- Joins a reducer's turning output to a robot's forearm tube.
- Datum: the output's end face, with z toward the forearm.
- Output: 114.96 mm across, standing 15 proud of the fixed case; sixteen M5 threads, 10 deep, on a 100 circle; one 5 mm hole, 6 deep, 36 from the axis and midway between two of the threads, for clocking.
- Fixed case: eight M6 cap screws on a 130 circle, whose heads stand 6 proud of its face.
- Forearm tube: its flange, 132 across, lands at z = 18, with a bore of 88, 8 deep, and eight M6 screws on a 116 circle.
- A cable tube of 34.9 passes through the middle. Its flange, 54 across, is held by three M3 screws on a 45 circle.
- A pointer on the fixed side needs a 3 mm zero groove in the rim, in line with the clocking hole and midway between two of the forearm's M6 screws.
- Moment up to about 620 N m, torque 137 N m.
- No press force may pass through the reducer's bearing.
- Light weight counts. 400 a year.

All the interfaces are round, so the part is turned from 140 mm bar. Aluminium 6061-T6 keeps it light. The worst moment pulls the hardest-loaded M6 with 4 × 620 / (8 × 0.116) = 2.7 kN, which a thread 13 deep holds easily.

A skirt of 138 by 115 reaches 8 over the reducer's output and centres on it. It stays 7 clear of the fixed case, but only 1 clear of the screw heads on it, so the skirt must not grow longer. On the other side a spigot of 88, 4 high, centres the forearm tube.

The sixteen M5 heads sink 6 deep and lie just outside the spigot, so the tube's flange covers them.

The clocking hole is reamed right through at 4.98. A 5 mm pin is pressed into the ring while it lies on the bench. Its head, a diamond of 4.98 that is free toward the axis, then slides into the reducer's hole. So the bearing never feels the press.

The 35 bore passes the cable tube, and the zero groove is cut 3 deep in the rim.

CAD program (build123d, mm):

```python
"""J4 output ring."""

import math
from typing import NamedTuple
from build123d import *

LEAD = 0.5  # lead-in chamfer of seats, spigots and shaft ends
SLIP = 0.04  # a pilot's clearance, off the spigot
TIGHT = 0.02  # interference of pins
MARK = 3  # width of the zero marks
PITCH = {2: 0.4, 3: 0.5, 4: 0.7, 5: 0.8, 6: 1, 8: 1.25, 10: 1.5, 12: 1.75}
CLEAR = {2: 2.4, 3: 3.4, 4: 4.5, 5: 5.5, 6: 6.6, 8: 9, 10: 11, 12: 13.5}
DRILL_POINT = 0.3  # x d, at 118 degrees


class Holes(NamedTuple):
    """A pattern of holes that enter a face. kind: drilled, tapped or reamed; sink: diameter and depth of a counterbore."""
    face: Plane
    at: list
    d: float
    depth: float
    kind: str = "drilled"
    blind: bool = False
    sink: tuple = ()

    @property
    def drill(self):
        return round(self.d - PITCH[self.d], 2) if self.kind == "tapped" else round(self.d - 0.2, 1) if self.kind == "reamed" else self.d

    @property
    def drill_depth(self):
        return self.depth + self.blind * {"tapped": 2 * PITCH.get(self.d, 0), "reamed": 1.5, "drilled": 0}[self.kind]

    def seats(self, lift=0):
        """Where the screw heads bear."""
        return [self.face.location * Pos(x, y, lift - (self.sink[1] if self.sink else 0)) for x, y in self.at]

    def threads(self):
        spot = lambda x, y, z: [round(v, 3) for v in self.face.from_local_coords((x, y, z))]
        return [{"male": False, "d": self.d, "pitch": PITCH[self.d], "from": spot(x, y, 0), "to": spot(x, y, -self.depth)} for x, y in self.at]


class Round(NamedTuple):
    """A turned shape along z from start: (diameter, z where it ends) outside and inside."""
    start: float
    outside: list
    inside: list = []
    edge: float = LEAD
    plain: float = 0  # a bore that stays as drilled or drawn

    @property
    def end(self):
        return self.outside[-1][1]

    def side(self, way):
        """The outer (1) or inner (-1) contour as (r, z), with its exposed corners chamfered."""
        steps, points, low = self.outside if way > 0 else self.inside, [], self.start
        for k, (d, high) in enumerate(steps):
            rise = [way * (d - steps[i][0]) / 2 if 0 <= i < len(steps) else d for i in (k - 1, k + 1)]
            a, b = (self.edge if h > self.edge and d != self.plain else 0 for h in rise)
            points += [(d / 2 - way * a, low)] * bool(a) + [(d / 2, low + a), (d / 2, high - b)] + [(d / 2 - way * b, high)] * bool(b)
            low = high
        return points or [(0, self.start), (0, self.end)]


def facing(way, x=0, y=0, z=0):
    """The plane through a point that looks along an axis; on upright faces its y points up."""
    out = [(1 if way[0] == "+" else -1) * (way[1] == a) for a in "XYZ"]
    return Plane((x, y, z), x_dir=(1, 0, 0) if out[2] else (-out[1], out[0], 0), z_dir=out)


def polar(r, angle):
    return r * math.cos(math.radians(angle)), r * math.sin(math.radians(angle))


def ring(circle, count, first=0):
    return [polar(circle / 2, first + 360 * k / count) for k in range(count)]


def oblong(x0, x1, y0, y1, r=0):
    return [(x0, y0, r), (x1, y0, r), (x1, y1, r), (x0, y1, r)]


def tapped(face, at, size, depth, blind=True):
    return Holes(face, at, size, depth, "tapped", blind)


def passing(face, at, size, depth, sink=()):
    return Holes(face, at, CLEAR[size], depth, sink=sink)


def outline(corners, plane=Plane.XY):
    """A sketch through corners (x, y) or (x, y, radius)."""
    turning = sum(a[0] * b[1] - b[0] * a[1] for a, b in zip(corners, [*corners[1:], corners[0]]))
    with BuildSketch(plane, mode=Mode.PRIVATE) as sketch:
        Polygon(*[c[:2] for c in corners[::1 if turning > 0 else -1]], align=None)
        for x, y, r in (c for c in corners if len(c) > 2 and c[2]):
            fillet(sketch.vertices().sort_by_distance((x, y, 0))[0], r)
    return sketch.sketch


def revolved(profile, plane=Plane.XY, mode=Mode.ADD):
    """Revolves corners (r, z) about the plane's normal."""
    revolve(outline(profile, Plane(plane.origin, plane.x_dir, -plane.y_dir)), Axis(plane.origin, plane.z_dir), mode=mode)


def turned(shape, plane=Plane.XY):
    revolved(shape.side(1) + shape.side(-1)[::-1], plane)


def drilled(*patterns):
    for h in patterns:
        profile = [(0, 0), (h.sink[0] / 2, 0), (h.sink[0] / 2, -h.sink[1]), (h.d / 2, -h.sink[1])] if h.sink else [(0, 0), (h.d / 2, 0)]
        profile += [(h.d / 2, -h.depth)]
        if h.drill_depth > h.depth:
            profile += [(h.drill / 2, -h.depth), (h.drill / 2, -h.drill_depth)]
        with BuildPart(mode=Mode.PRIVATE) as hole:
            revolved(profile + [(0, -h.drill_depth - h.blind * DRILL_POINT * h.drill)])
        with Locations(*[h.face.location * Pos(x, y) for x, y in h.at]):
            add(hole.part, mode=Mode.SUBTRACT)


class Wave(NamedTuple):
    """A strain wave reducer. Its heights count from its own flange seat; its output's face is z = 0 of the ring."""
    case: Round
    case_holes: Holes
    output: tuple  # diameter, z of its face
    output_threads: Holes
    shaft: Round
    input_threads: Holes = None
    dowel: Holes = None


J4_PIN = (5, 12)
COLLAR = (142, 39)  # the bright collar is the case of the J4 unit, at the stock diameter of its size
J4 = Wave(Round(-3, [(100 - SLIP, 0), COLLAR], [(45.06, 14), (115.06, COLLAR[1])]), passing(Plane.XY.offset(COLLAR[1]), ring(130, 8, -22.5), 6, COLLAR[1]),
          (115, 54), tapped(Plane.XY.offset(54), ring(100, 16, 11.25), 5, 10),
          Round(-9.5, [(52 - SLIP, -3.4), (45, 53)], [(36, 53)]), tapped(facing("-Z", z=-9.5), ring(44, 6), 3, 5.5, blind=False),
          Holes(Plane.XY.offset(54), [(36, 0)], J4_PIN[0], 6))
OUTPUT_RING = Round(-8, [(138, 18), (88 - SLIP, 22)], [(J4.output[0], 0), (35, 22)])
OUTPUT_RING_HOLES = passing(Plane.XY.offset(OUTPUT_RING.outside[0][1]), J4.output_threads.at, 5, OUTPUT_RING.outside[0][1], (9.5, 6))
OUTPUT_RING_DOWEL = Holes(Plane.XY.offset(OUTPUT_RING.end), J4.dowel.at, J4_PIN[0] - TIGHT, OUTPUT_RING.end, "reamed")
OUTPUT_RING_THREADS = tapped(Plane.XY.offset(OUTPUT_RING.outside[0][1]), ring(116, 8, 22.5), 6, 13)
OUTPUT_RING_MARK = oblong(66, 72, -MARK / 2, MARK / 2)  # zero mark of J4
J4_TUBE_THREADS = tapped(OUTPUT_RING_DOWEL.face, ring(45, 3), 3, 7)

with BuildPart() as output:
    turned(OUTPUT_RING)
    extrude(outline(OUTPUT_RING_MARK), OUTPUT_RING.end, both=True, mode=Mode.SUBTRACT)
    drilled(OUTPUT_RING_HOLES, OUTPUT_RING_DOWEL, OUTPUT_RING_THREADS, J4_TUBE_THREADS)

result = output.part
```
